The shaft takes a gearmotor's torque through a coupler to a bevel pinion. Positions run along the shaft from the rear face of its ball bearing, positive toward the pinion.

1. Ball bearing: 5 mm bore, 0 to 5. The shaft must locate against its rear face.
2. Bevel pinion: 5 mm bore, 5 to 17, with a 2 mm cross pin at 8.5.
3. Beyond the pinion, a greased 5 mm bore in a bronze post, 20 to 30, steadies the shaft's end.
4. Coupler: 6.1 mm blind bore, open at -9.5 and 9.5 mm deep. A 2 x 12 mm cross pin at -14.5, fast in the shaft, drives its slot.
5. Torque: up to 2.6 N m at a motor stall, at under 35 rpm.
6. We need 200 a year.

Bearing, pinion and post slide on from the front, so the shaft steps down there from 6 mm to 5 mm. That shoulder bears on the bearing's rear face. It is turned from 420 stainless, then cross-drilled.

The bearing seat is 5.006 mm, a light press, and 4.9 mm long. From there to the tip the shaft is 4.97 mm, so the pinion slides on and the end turns freely in the bronze. The tip is at 29, which gives 9 mm of support in the post.

The weakest section is the 2 mm hole through the 5 mm part. Its torsional modulus is about 24.5 - 8.3 = 16 mm³, so 2.6 N m makes 160 MPa.

The coupler's pin hole is 1.98 mm and holds the pin by its press. The rear end stops at -18.5, 0.5 mm short of the coupler's floor. Both ends are chamfered 0.3 mm.

The model, in build123d:

```python
"""Input shaft. Along Z from the collar that bears on the ball bearing; its nose runs in the centre post."""

from build123d import *

TIGHT, EASY = 0.02, 0.03  # the coupler pin's hole under its pin, and the shaft under the bores of pinion and post
LEAD_IN = 0.3
REAR_X = -112
INPUT_BEARING = (5, 11, 5, 6.9)
CARTRIDGE_L = 10
BEARING_X = REAR_X + CARTRIDGE_L - INPUT_BEARING[2]
SHAFT_D = 6
SHAFT_X = (-125.5, -78)
PINION_BORE = 5
PINION_PIN_X = -98.5
PINION_PIN_D = 2
COUPLER_X = -116.5
COUPLER_PIN = (2, 12, 5)


def cylinders(points, d, start, end, plane=Plane.XY, mode=Mode.SUBTRACT):
    """Holes, or with Mode.ADD bosses, from start to end along the plane's normal."""
    with Locations(*[plane.location * Location((*p, (start + end) / 2)) for p in points]):
        Cylinder(d / 2, abs(end - start), mode=mode)


def nearest(sketch, points):
    return [sketch.vertices().sort_by_distance((*p, 0))[0] for p in points]


def outline(points, radii=()):
    """A polygon whose corners have these radii, in turn."""
    with BuildSketch() as sketch:
        with BuildLine():
            Polyline(*points, close=True)
        make_face()
        for point, r in zip(points, radii):
            if r:
                fillet(nearest(sketch, [point]), r)
    return sketch.sketch


def turned(points):
    """A half section of (radius, z) points, ready to revolve about Z."""
    return Plane.XZ.location * outline(points)


c, r, p, e = SHAFT_D / 2, INPUT_BEARING[0] / 2 + 0.003, (PINION_BORE - EASY) / 2, LEAD_IN
back, seat, tip = SHAFT_X[0] - BEARING_X, INPUT_BEARING[2] - 0.1, SHAFT_X[1] - BEARING_X
with BuildPart() as part:
    revolve(turned([(0, back), (c - e, back), (c, back + e), (c, 0), (r, 0), (r, seat - e), (p, seat), (p, tip - e), (p - e, tip), (0, tip)]))
    cylinders([(0, PINION_PIN_X - BEARING_X)], PINION_PIN_D, -SHAFT_D, SHAFT_D, Plane.YZ)
    cylinders([(0, COUPLER_X - COUPLER_PIN[2] - BEARING_X)], COUPLER_PIN[0] - TIGHT, -SHAFT_D, SHAFT_D, Plane.YZ)

result = part.part
```
